Design the front ring of a robot's wrist. It clamps the last reducer to the wrist and carries the dust seal. Datum: the wrist's front face, z outward.

- Reducer: flange 76 mm across, 7 mm thick; body 59.5 mm out to z 27. Six M3 screws on a 70 mm circle, from 30°, pass its flange into the wrist.
- A 4 mm pin at radius 34, 0°, stands up to z 11. A gauge must find that hole from the front.
- The output flange, 52 mm across, turns from z 28 to 32.5 inside a 52 × 60 × 4 lip seal.
- Two 4 × 20 pins on a 68 mm circle, at 60° and 240°, stand 12 mm out at the front and hold a hose ring still.

The wrist swings between cheeks 90 mm apart. The load is 17 N m of tilt on the reducer. Dry dust. Yearly need: 1,200.

The ring has to fit between a 59.5 mm body and cheeks 90 mm apart, so it is 82 mm outside and 60 mm inside. That clears each cheek by 4 mm, and the same bore takes the lip seal. All the main faces are round, so it is turned from 6061 tube; the holes follow on a mill.

- A 76 mm recess fits over the reducer's flange. The rim stops 0.4 mm short of the wrist, so the screws clamp the reducer and not the rim.
- The front ends at z 32.5, level with the output flange.
- The screw heads sit 14.5 mm deep, which keeps the M3 screws to 25 mm. Tilt adds about 4 × 17 / (6 × 0.07) = 160 N to the worst one.
- The 4 mm pin hole runs right through, so the gauge can enter from the front.
- The two hose-ring pins are bonded 8 mm deep.

The part in FreeCAD (millimetres):

```python
"""Wrist nose."""

import math
import FreeCAD as App
import Part
from FreeCAD import Vector

FLANGE = 90
BOND = 0.02  # a bonded pin's hole is reamed so much over
CLEAR = {3: 3.4, 4: 4.5, 5: 5.5, 6: 6.6}  # ISO 273 medium clearance holes


def polar(radius, angle):
    return radius * math.cos(math.radians(angle)), radius * math.sin(math.radians(angle))


def circle_of(pcd, count, start=0):
    return [polar(pcd / 2, start + 360 * k / count) for k in range(count)]


MARK = 4
WRIST_FRONT = 51
NOSE_D, NOSE_SCREW_SEAT = 82, 18
CUP_FLANGE_D = 76
CUP_FLANGE_T = 7
CUP_OUTPUT_D = 52
CUP_HOLES = circle_of(70, 6, 30)
CUP_PIN = [(34, 0)]
LIP_SEAL = (CUP_OUTPUT_D, 60, 4)
ISO_SPIGOT_LENGTH = 6.5
NOSE_END = FLANGE - WRIST_FRONT - ISO_SPIGOT_LENGTH
TORQUE_PIN = (4, 20)
TORQUE_PINS_AT = circle_of(68, 2, 60)
TORQUE_PIN_DEPTH = 8


def drum(d, z0, z1, xy):
    """A cylinder from z0 down to z1."""
    return Part.makeCylinder(d / 2, z0 - z1, Vector(*xy, z0), Vector(0, 0, -1))


def section_of(points):
    """A closed (radius, z) section, to be revolved about z."""
    corners = [Vector(r, 0, z) for r, z in points]
    return Part.Face(Part.makePolygon(corners + corners[:1]))


def chamfered(points, size=0.4):
    """A turned section, drawn anticlockwise, with its outside corners broken."""
    out = []
    corners = [Vector(r, z, 0) for r, z in points]
    for before, here, after in zip(corners[-1:] + corners, corners, corners[1:] + corners[:1]):
        a, b = (here - before).normalize(), (after - here).normalize()
        broken = [here - a * size, here + b * size] if a.cross(b).z > 0.99 else [here]
        out += [(p.x, p.y) for p in broken]
    return out


def bore(solid, d, z0, z1, points):
    for p in points:
        solid = solid.cut(drum(d, z0, z1, p))
    return solid


def drilled(d, z0, z1, xy):
    """A drilled hole with its 140 degree point."""
    point = Part.makeCone(d / 2, 0, d / 2 * math.tan(math.radians(20)), Vector(*xy, z1), Vector(0, 0, -1))
    return drum(d, z0, z1, xy).fuse(point)


def ream(solid, d, z0, z1, points):
    deeper = z1 - 1
    for p in points:
        solid = solid.cut(drum(d, z0, z1, p)).cut(drilled(round(d - 0.2, 1), z0, deeper, p))
    return solid


def nose_section():
    outside, pilot, seal = NOSE_D / 2, CUP_FLANGE_D / 2, LIP_SEAL[1] / 2
    return chamfered([(pilot, 0.4), (outside, 0.4), (outside, NOSE_END - 4), (outside - 1.5, NOSE_END), (seal, NOSE_END), (seal, CUP_FLANGE_T), (pilot, CUP_FLANGE_T)])


nose = section_of(nose_section()).revolve(Vector(0, 0, 0), Vector(0, 0, 1), 360)

# screw seats
nose = bore(nose, 6, NOSE_END, NOSE_SCREW_SEAT, CUP_HOLES)
# screw holes
nose = bore(nose, CLEAR[3], NOSE_SCREW_SEAT, CUP_FLANGE_T, CUP_HOLES)
# pin and zero hole
nose = ream(nose, MARK + BOND, NOSE_END, CUP_FLANGE_T - 0.5, CUP_PIN)
# torque pin holes
nose = ream(nose, TORQUE_PIN[0] + BOND, NOSE_END, NOSE_END - TORQUE_PIN_DEPTH, TORQUE_PINS_AT)

result = nose
Part.show(result)
```
